Four M5 button-head screws on a 38 mm circle clamp the 6 mm aluminium web of a robot's drive wheel to its steel axle, and something is needed under their heads to spread the clamping force over the soft metal. The web has a 25 mm bore, filled by the axle's end, which finishes flush with the outer face; the nearest fixed part is 9 mm outside that face. The joint passes up to 16 N m, wheels are changed by hand on site, floors are wet at times, and 200 a year are needed.

Separate washers would do the job, but four of them are easily dropped during a wheel change. One flat ring under all four heads is a single piece to handle.

It is laser cut from 2.66 mm mild steel, with four 5.5 mm holes. The outside is 56 mm, so there is more than 4 mm of steel beyond each 9.5 mm head. The bore is 22 mm and overlaps the axle's end by 1.5 mm all round, which covers the seam between axle and web.

At 16 N m the joint passes 16 / 0.019 = 840 N at the screw circle, about 210 N per screw, and friction under a well tightened M5 holds that.

Ring and heads together stand 5.4 mm off the web, which leaves 3.6 mm to the nearest fixed part. The edges are tumbled for the hands that touch them, and zinc plating resists the wet.

The model, in CadQuery:

```python
"""Wheel ring."""

import math
import cadquery as cq

THICK = 2.66
CLEAR = {3: 3.4, 4: 4.5, 5: 5.5, 6: 6.6, 10: 11, 12: 13}  # clearance holes
SHAFT_D = 14
AXLE_FLANGE = 50
WHEEL_PCD = 38


def circle(r, count, start=0):
    return [(r * math.cos(math.radians(start + 360 * k / count)), r * math.sin(math.radians(start + 360 * k / count))) for k in range(count)]


WHEEL_SCREWS = circle(WHEEL_PCD / 2, 4, 45)


ring = (
    cq.Workplane("XY")
    .circle(AXLE_FLANGE / 2 + 3)
    .circle(SHAFT_D / 2 + 4)
    .extrude(THICK)
    .cut(cq.Workplane("XY").pushPoints(WHEEL_SCREWS).circle(CLEAR[5] / 2).extrude(THICK))
)

result = ring
```
